Upper half of the case for a drone's autopilot, which sits on foam between two plates. Datum: centre of the circuit board's upper face, which is also the joint with the lower half.

The lower half is 45 x 70 mm there, with 4 mm corners. It and the board have 2.5 mm holes at (±16.5, ±29), through which the cover is held from below. The screw heads bear on the lower half, 3.1 mm below the datum.

These must be reached from above with the cover on:
- two pin headers, 20.3 x 7.6 mm, at (0, ±27);
- a latched socket, 4.3 x 10.75 mm, at (15, -15);
- a latched socket, 9.5 x 4.3 mm, at (-13.5, 1.5).

Both sockets are 4.1 mm tall, or 7.3 mm with the plug in, and fingers must get at the latches. Lamps at (17.5, 20) must show. A micro USB plug enters from the left at y = -8 and needs 12 mm of width.

3,000 a year; a mould without slides is preferred.

Fingers set the height. I keep the roof only 4.7 mm above the board, so the latched plugs stand 2.6 mm proud of it. The cover is moulded in ABS with 1.5 mm walls.

A roof that low is too shallow for a good screw hold. The four bosses therefore rise through it to 8.4 mm above the board, with blind pilot holes 7.1 mm deep for 2.2 x 9.5 mm tapping screws from below.

Each header and socket has its own window, 0.6 mm larger all round. A fifth window, 4.5 x 7 mm, shows the lamps.

The USB notch is 13 mm wide at the joint and narrows slightly upwards, to 12.1 mm at the top of the wall. A notch that starts at 12 mm would be only 11.1 mm wide there, 0.9 mm less than the plug needs. The plug also reaches below the joint, where the lower half's own notch narrows from 12 to 11 mm. I ask the designer of the lower half to widen that one by 1 mm too, to 13 mm at the joint and 12 mm at its floor; until then the plug lacks up to 1 mm there. The cover's notch is open to the joint and cuts the wall's full height, so it forms in the mould's opening direction. The walls taper by 1° from the joint, and no slide is needed.

The part in build123d (millimetres):

```python
"""Autopilot cover. z = 0 is the underside of the lower half; the brief's datum, the joint, lies at z = SEAM_Z = 5.6."""

import math
from build123d import *

MODULE_CORES = ("VSENSE", "+5V3", "GND", "BUZZ", "LAMP")
DRAFT, CORE_DRAFT = 1, 0.6
SHELL_T = 1.5
CASE_W, CASE_L, CASE_H, CASE_CORNER = 45, 70, 10.3, 4             # low, so that fingers reach every plug and latch above it
CASE_BOSS_D, CASE_BOSS_TOP, CASE_SCREW_L = 4.6, 14, 9.5
FC_T = 1.6
FC_Z = 4
SEAM_Z = FC_Z + FC_T
FC_SCREWS = [(sx * 16.5, sy * 29) for sx in (-1, 1) for sy in (-1, 1)]
PITCH = 2.54
CHANNELS = 8
HEADER_Y = 27
GPS_PORT, GPS_WAYS, POWER_PORT, POWER_WAYS = (15, -15), 6, (-13.5, 1.5), len(MODULE_CORES)
GH_PITCH = 1.25
GH_ENDS = 4.5
GH_W = 4.3
FC_LAMPS, FC_LAMP_WINDOW = (17.5, 20.25), (4.5, 7)
USB_Y = -8
USB_NOTCH_W = 13                             # at the joint; it narrows upwards, and the plug needs 12 at the top of the wall too
USB_ABOVE = 5
TAP_PILOT_D = 1.8


def boss(d, z0, z1, draft=DRAFT, mode=Mode.ADD):
    """A drafted boss or core pin, d across at its free end z1."""
    root = d / 2 + abs(z1 - z0) * math.tan(math.radians(draft))
    with Locations((0, 0, (z0 + z1) / 2)):
        Cone(*((root, d / 2) if z1 > z0 else (d / 2, root)), abs(z1 - z0), mode=mode)


def sunk(sketch, depth, draft=DRAFT):
    """Drafted prisms that go down from the faces of a sketch."""
    return [Solid.extrude_taper(-f if f.normal_at().Z > 0 else f, (0, 0, -depth), draft) for f in sketch.faces()]


def case_body(z0, z1, inset=0):
    """A drafted box, largest at the seam z0."""
    with BuildSketch(Plane.XY.offset(z0)) as plan:
        RectangleRounded(CASE_W - 2 * inset, CASE_L - 2 * inset, CASE_CORNER - inset)
    with BuildPart() as body:
        if z1 > z0:
            extrude(plan.sketch, z1 - z0, taper=DRAFT)
        else:
            add(sunk(plan.sketch, z0 - z1))
        fillet(body.edges().group_by(Axis.Z)[-1 if z1 > z0 else 0], 2 - inset)
    return body.part


FC_HEAD_Z = FC_Z - SHELL_T


def usb_notch(h):
    """Open to the seam, and h above or below it."""
    near, far = USB_Y - USB_NOTCH_W / 2, USB_Y + USB_NOTCH_W / 2
    with BuildSketch(Plane.YZ.offset(-CASE_W / 2 - 1)) as notch:
        Polygon((near, SEAM_Z), (far, SEAM_Z), (far - 0.5, SEAM_Z + h), (near + 0.5, SEAM_Z + h), align=None)
    return extrude(notch.sketch, SHELL_T + 2, dir=(1, 0, 0), mode=Mode.PRIVATE)


PORTS = {"GPS": (Pos(*GPS_PORT), GPS_WAYS), "Power": (Pos(*POWER_PORT) * Rot(0, 0, 90), POWER_WAYS)}


def gh_length(ways):
    return GH_PITCH * (ways - 1) + GH_ENDS


def cover_windows():
    with BuildSketch(Plane.XY.offset(CASE_H)) as windows:
        with Locations((0, HEADER_Y), (0, -HEADER_Y)):
            RectangleRounded(CHANNELS * PITCH + 1.2, 3 * PITCH + 1.2, 0.6)
        for place, ways in PORTS.values():
            with Locations(place):
                RectangleRounded(GH_W + 1.2, gh_length(ways) + 1.2, 0.6)
        with Locations(FC_LAMPS):
            RectangleRounded(*FC_LAMP_WINDOW, 1)
    return sunk(windows.sketch, SHELL_T)


def cover_pilots():
    with BuildPart() as pilots:
        with Locations(*FC_SCREWS):
            boss(TAP_PILOT_D - 0.1, SEAM_Z, FC_HEAD_Z + CASE_SCREW_L + 0.7, CORE_DRAFT)
    return pilots.solids()


with BuildPart() as cover:
    add(case_body(SEAM_Z, CASE_H))
    add(case_body(SEAM_Z, CASE_H - SHELL_T, SHELL_T), mode=Mode.SUBTRACT)
    with Locations(*FC_SCREWS):
        boss(CASE_BOSS_D, CASE_H - SHELL_T / 2, SEAM_Z)
        boss(CASE_BOSS_D, CASE_H - SHELL_T / 2, CASE_BOSS_TOP)
    add([*cover_pilots(), *cover_windows(), usb_notch(USB_ABOVE)], mode=Mode.SUBTRACT)

result = cover.part
```
